Background: a drone stands on two legs, each splayed 27.5° from vertical, with a 480 mm skid across its foot. This is the straight member between the leg's upper socket and the skid's tee.

Requirements, measured down the leg from its pivot:
- The socket is bored 18.1 mm, from its floor at 12.5 mm to its mouth at 40 mm. Two M3 screws cross it at 17.5 and 32 mm, parallel to the pivot.
- The tee's top face is at 382.5 mm. A 16 mm spigot stands 24 mm out of it and is bonded into this part; the adhesive wants 0.1 to 0.3 mm all round.
- The skid's axis is at 420 mm. A drop puts 130 N upward on it, 197 mm to one side of the leg. Nothing may stay bent.
- As light as that allows; outdoor use.
- 200 a year.

Socket and tee fix the outside at 18 mm and the length at 370 mm. What remains is the wall and the alloy.

A 1 mm wall would leave the spigot no room for adhesive. At 0.8 mm the bore is 16.4 mm, and the bond line is 0.2 mm all round.

The worst section is at the socket's mouth. There the drop bends the leg outward with 60 N x 380 mm = 22.8 N m, and sideways with 22.7 N m because the load sits at one end of the skid. Together that is 32 N m, or about 180 MPa. The same 60 N, 197 mm off the leg's axis, also twists it with 11.8 N m, or 33 MPa of shear, which brings the equivalent stress to about 190 MPa. 6061-T6, which yields near 240 MPa, would just hold there, but the edges of its screw holes would yield. I take drawn 7075-T6 at about 460 MPa, since rough landings repeat.

The tube is sawn, drilled in a jig and anodised. Its two 3.2 mm cross holes lie 5 and 19.5 mm from the top, inside the socket. They run parallel to the pivot, so mainly the sideways bending loads them. If the socket took none of the load, the net section would see about 190 MPa beside them, and the holes' edges three times the plain tube's 150 MPa and a little more for the twist, some 460 MPa, which is right at yield. The socket does take part of it, though, and a spot of yielding at a hole's edge wouldn't leave the tube bent.

The model, in FreeCAD:

```python
"""Leg tube. z = 0 is its top end, on the socket's floor, 12.5 mm down the leg from the pivot; it runs along -z, and y is parallel to the pivot."""

import FreeCAD as App
import Part
from FreeCAD import Vector

CLEAR = {1.6: 1.8, 2: 2.2, 2.5: 2.7, 3: 3.2}  # ISO 273 clearance holes: medium for M1.6, fine for the rest
LEG_D = 18
LEG_WALL = 0.8
LEG_TUBE_L = 370
SOCKET_FLOOR = -12.5
SOCKET_SCREW_ZS = (-17.5, -32)

LEG_TUBE_HOLES = [z - SOCKET_FLOOR for z in SOCKET_SCREW_ZS]

bottom = Vector(0, 0, -LEG_TUBE_L)
tube = Part.makeCylinder(LEG_D / 2, LEG_TUBE_L, bottom)
tube = tube.cut(Part.makeCylinder(LEG_D / 2 - LEG_WALL, LEG_TUBE_L, bottom))
for z in LEG_TUBE_HOLES:
    tube = tube.cut(Part.makeCylinder(CLEAR[3] / 2, 2 * LEG_D, Vector(0, -LEG_D, z), Vector(0, 1, 0)))

result = tube
Part.show(result)
```
